- Closes the open end of a steel tube arm against mud and water, and lets one switch cable in.
- Datum: the tube's centre. The tube is 101.6 mm outside with a 5 mm wall, and is cut square.
- The cable is 6 mm thick. It runs in a bought rubber grommet that has an 8 mm bore, needs a 12 mm hole in a 2 mm panel and is 16 mm across its rims.
- Behind the end, an upright sleeve 66 mm in diameter crosses the middle of the tube, so the cable has to pass beside it, level with the centre.
- No load but knocks.
- It is fixed for good before painting.
- 4 a year.

The grommet asks for a 2 mm panel, so the part is a 2 mm disc of S235, which can be welded to the tube.

Its diameter is 96.6 mm, the middle of the tube's wall. It therefore rests on 2.5 mm of the tube's end all round and cannot fall in, and leaves another 2.5 mm outside it as a ledge for the weld.

Between sleeve and tube there is a gap from 33 to 45.8 mm off the centre. The 12 mm hole sits at 36 mm, level with the centre. The grommet's inner rim then ends at 44 mm and still fits inside the tube, while the cable enters already beside the sleeve. Outline and hole are one laser cut.

Disc and grommet alone don't keep water out: the 8 mm bore leaves a gap of 1 mm all round the 6 mm cable. So once the cable is drawn in, this gap is filled with silicone sealant, of the neutral-curing kind, which doesn't attack steel. Whoever changes the cable cuts the sealant out and fills the gap again. The disc needs nothing more for this, and the model below is of the disc alone.

CAD program (CadQuery, mm):

```python
"""Arm cap."""

import cadquery as cq

ARM_D = 101.6
ARM_WALL = 5

ARM_CABLE_AT, ARM_CAP_T = (36, 0), 2
CABLE_GROMMET = (12, 8, 16)  # hole, bore, rims; silicone fills the bore round the cable


def make_arm_cap():
    return (
        cq.Workplane("XY")
        .circle((ARM_D - ARM_WALL) / 2)
        .pushPoints([ARM_CABLE_AT])
        .circle(CABLE_GROMMET[0] / 2)
        .extrude(ARM_CAP_T)
    )


result = make_arm_cap()
```
